The electrics of a control desk, about 3 kg, are to be wired on a bench and then fitted as one unit. This piece carries them. The datum is the centre of its mounting face.

- It fits between two upright posts whose inner faces are 379 mm apart. Each has four M5 threads, at heights of -240, -80, 80 and 240 mm, 17 mm in front of the mounting face.
- Two 340 mm mounting rails lie across it at heights of 170 and -170 mm, each with M4 screws at x = -160 and +160 mm.
- A power supply on its own plate sits in the middle. The plate has four M4 screws on a 180 x 130 mm rectangle. Four screw heads, 7.6 mm across, stand out behind it on a 150 x 50 mm rectangle.
- It goes in and out through an opening of 386 x 836 mm.
- It needs an M4 earth point in bare metal.
- 30 a year.

A shallow U of 2 mm sheet does this with two bends. The web is the mounting face, 378 wide and 520 high, and the flanges lie flat against the posts. They run 31 in front of the mounting face, which leaves room round the M5 screws at 17. Their 6 mm holes allow for small errors in the height and depth of the posts' threads, but not in the gap between the posts. A U of 379 has no play there, and jams if paint, folding or welding takes up a few tenths. This one is therefore 378 over the flanges; the M5 screws draw up the 0.5 on each side.

The sheet is galvanised DX51D, because it needs no paint and the earth stud finds bare metal.

The rails and the supply's plate screw into M4 nuts pressed into 5.4 holes, so nobody has to reach behind the web. Four 10 mm holes clear the heads behind the supply's plate, which then lies flat.

At 520 high, the unit passes the opening upright. Laser cutting makes all holes with the outline, before folding.

The model, in FreeCAD:

```python
"""Chassis. The brief's datum lies at (0, 57, 0); the mounting face looks toward +y, and z is up."""

import FreeCAD as App
import Part
from FreeCAD import Vector

FORE, AFT = Vector(-1, 0, 0), Vector(1, 0, 0)  # across the chassis, toward either post
FAR = Vector(0, 1, 0)  # to the front of the mounting face
SIDES = (-1, 1)
CLEAR = {4: 4.5, 5: 5.5, 6: 6.6, 8: 9, 10: 11, 12: 13.5}
CLINCH = {4: (5.4, 7.9), 5: (6.4, 8.7)}  # shank, body
SHEET = 1.5
EARTH_M = 4
DESK_W = 446
DESK_IN = DESK_W - 2 * SHEET
DESK_POST_W = 32
DESK_POST_D = 88
FRONT_HALF = DESK_IN / 2 - DESK_POST_W
FRONT_SCREW_Z = (-240, -80, 80, 240)
CHASSIS_Y, CHASSIS_H, CHASSIS_T, CHASSIS_SCREW_Y, DIN_Z, DIN_L, SUPPLY_Z = 55, 520, 2, 74, (170, -170), 340, 0
SUPPLY_W = 115
CHASSIS_PLAY = 0.5  # to each post; the M5 screws draw it up


def grid(across, along):
    """Four places at the corners of a rectangle."""
    return [(i * across / 2, k * along / 2) for i in SIDES for k in SIDES]


def pair(across, along=0):
    """Two places that lie opposite each other."""
    return [(side * across / 2, side * along / 2) for side in SIDES]


DIN_HOLES = pair(DIN_L - 20)
SUPPLY_HOLES = grid(150, 50)
SUPPLY_PLATE_HOLES = grid(180, SUPPLY_W + 15)
CHASSIS_EARTH = (-60, -84)


def drill(shape, places, up, d, depth):
    """Cut round holes that start at the places and go down, against up."""
    return shape.cut([Part.makeCylinder(d / 2, depth, place, -up) for place in places])


def rounded_block(half, y, radius):
    """Block from y to the front of the posts, with its two upright back edges rounded."""
    block = Part.makeBox(2 * half, DESK_POST_D - y, CHASSIS_H, Vector(-half, y, -CHASSIS_H / 2))
    back = [e for e in block.Edges if abs(e.CenterOfMass.z) < 0.01 and abs(e.CenterOfMass.y - y) < 0.01]
    return block.makeFillet(radius, back)


def chassis_face(points, z=0):
    """Places on the mounting face; their x runs toward FORE, their y is the product's z."""
    return [Vector(-x, CHASSIS_Y + CHASSIS_T, z + y) for x, y in points]


a = FRONT_HALF - CHASSIS_PLAY
part = rounded_block(a, CHASSIS_Y, 2 + CHASSIS_T).cut(rounded_block(a - CHASSIS_T, CHASSIS_Y + CHASSIS_T, 2))
for side, way in zip(SIDES, (FORE, AFT)):
    part = drill(part, [Vector(side * a, CHASSIS_SCREW_Y, z) for z in FRONT_SCREW_Z], way, CLEAR[5] + 0.5, CHASSIS_T)
for z in DIN_Z:
    part = drill(part, chassis_face(DIN_HOLES, z), FAR, CLINCH[4][0], CHASSIS_T)
part = drill(part, chassis_face(SUPPLY_PLATE_HOLES, SUPPLY_Z), FAR, CLINCH[4][0], CHASSIS_T)
part = drill(part, chassis_face(SUPPLY_HOLES, SUPPLY_Z), FAR, 10, CHASSIS_T)  # round the heads of the supply's screws
part = drill(part, chassis_face([CHASSIS_EARTH]), FAR, EARTH_M, CHASSIS_T)

result = part
Part.show(result)
```
